On a bench gel analyser a film holder is lowered upright through this cover into the staining chamber; it is wiped with 70% ethanol, and any mould must open in a straight line. With x from the instrument's mid-width, z from the bench and y rearward from where the top is at z 192 (mm), the top rises 6° rearward, other covers meet it flush at x 184, y -45 and y 40, the rear cover's lip hangs down to z 186.6 just behind y 40 and needs a rest there for when it is leant on, and this cover's right side stands at x 375 down to z 95, with M3 points at (348,50,160) and (371.7,-25/20,102). The handle, round-ended, 141.4 x 26.4 at its foot at z 188.7 and narrowing 6° per side upward, is centred at (272,-3); the chamber's rim lies parallel, 4.4 mm under the top face, behind a 152 x 38 x 2 mm foam seal; a 16 mm lock crosses at (184,2,175) and 16 mm air tubes at (272/326,40,177/175); 400 a year are needed.

This cover has to guide a handle, press a seal and meet its neighbours flush. It is injection moulded in flame-retardant ABS, which forms the slot, the lug and the sloping top together. The slot is 142.9 x 27.9 mm at z 188.7, so the handle has 0.7 mm a side at its foot and more above, where it narrows. The slot widens downward by 1° a side, so the core can leave it.

With a 3 mm wall, 1.4 mm remains above the chamber's rim. The 2 mm foam is squeezed by 30% there and seals without a screw near the slot. Only the right side runs down to z 95. The seam walls stop at z 160, and the cuts for lock and air tubes run out through their lower edges, so the mould needs no slides. The two side screw holes cross the pull and are drilled afterwards.

The part in CadQuery (millimetres):

```python
"""Slot cover."""

from math import cos, radians, sin
import cadquery as cq

HALF = 375
SKIRT = 95
TOP_Z, SLOPE = 192, 6
SEAM = 40
SLOT_X = 184
SLOT_Y = -45
GAP = 0.3
WALL = 3
DRAFT = 1
SEAM_DRAFT = 0.6
HOOD_REST = 186.3
TOP = cq.Plane(origin=(0, 0, TOP_Z), xDir=(1, 0, 0), normal=(0, -sin(radians(SLOPE)), cos(radians(SLOPE))))
LEDGE = 160
LUG_Y = 50
SLOT_LUGS = [(348, LUG_Y)]
SLOT_SCREWS = [(y, SKIRT + 7) for y in (-25, 20)]
STAIN_X, STAIN_Y = 272, -3
HANDLE = (142, 27)
HANDLE_FOOT = 186


def block(x0, x1, y0, y1, z0, z1, taper=0):
    """A block that narrows by taper on its way from z0 to z1."""
    return (
        cq.Workplane("XY", origin=((x0 + x1) / 2, (y0 + y1) / 2, z0))
        .rect(x1 - x0, y1 - y0)
        .extrude(z1 - z0, taper=taper)
    )


def hull(inset=0):
    """The drafted sides and sloping top that the front covers share."""
    above = cq.Workplane(TOP).workplane(offset=-inset).rect(1000, 1000).extrude(100)
    return block(inset - HALF, HALF - inset, -260, 60, SKIRT, SKIRT + 120, DRAFT).cut(above)


def bay(inset=0):
    """One cover's share of the hull."""
    return block(
        SLOT_X + GAP + inset, 380 - inset,
        SLOT_Y + GAP + inset, SEAM - inset,
        SKIRT, SKIRT + 120, SEAM_DRAFT,
    )


# A shell with its skirt outside, short walls at the seams and lugs at the back
result = (
    hull().faces(">Z").edges(">X").fillet(2)
    .intersect(bay())
    .cut(hull(WALL).intersect(bay(WALL)))
    .cut(block(WALL - HALF, HALF - WALL, -260, 60, SKIRT, LEDGE, DRAFT))
)
for x, y in SLOT_LUGS:
    result = result.union(block(x - 10, x + 10, SEAM - 2, y + 7, LEDGE, LEDGE + WALL))
    # gusset, on which the rear cover's lip bears when leant on
    result = result.union(block(x + 7, x + 9.2, SEAM - 2, SEAM + 7, LEDGE + WALL, HOOD_REST, SEAM_DRAFT))
result = result.cut(
    cq.Workplane("XY", origin=(0, 0, LEDGE)).pushPoints(SLOT_LUGS).circle(3.6 / 2).extrude(WALL)
)

# clears the lock
result = result.cut(block(SLOT_X - 10, SLOT_X + 10, SLOT_Y + 7, SEAM + 10, LEDGE - 1, 184.5, 3))
# clears the dryer's nozzle and the exhaust
result = result.cut(block(STAIN_X - 15, 336.5, SEAM - 6, SEAM + 10, LEDGE - 1, HOOD_REST, 3))

handle = (
    cq.Workplane("XY", origin=(STAIN_X, STAIN_Y, HANDLE_FOOT))
    .slot2D(HANDLE[0] + 1, HANDLE[1] + 1)
    .extrude(10, taper=DRAFT)
)
result = result.cut(handle)

# Holes that are drilled afterwards, in a jig
jig = cq.Workplane("YZ", origin=(HALF - 4, 0, 0)).pushPoints(SLOT_SCREWS).circle(3.4 / 2).extrude(4)
result = result.cut(jig)
```
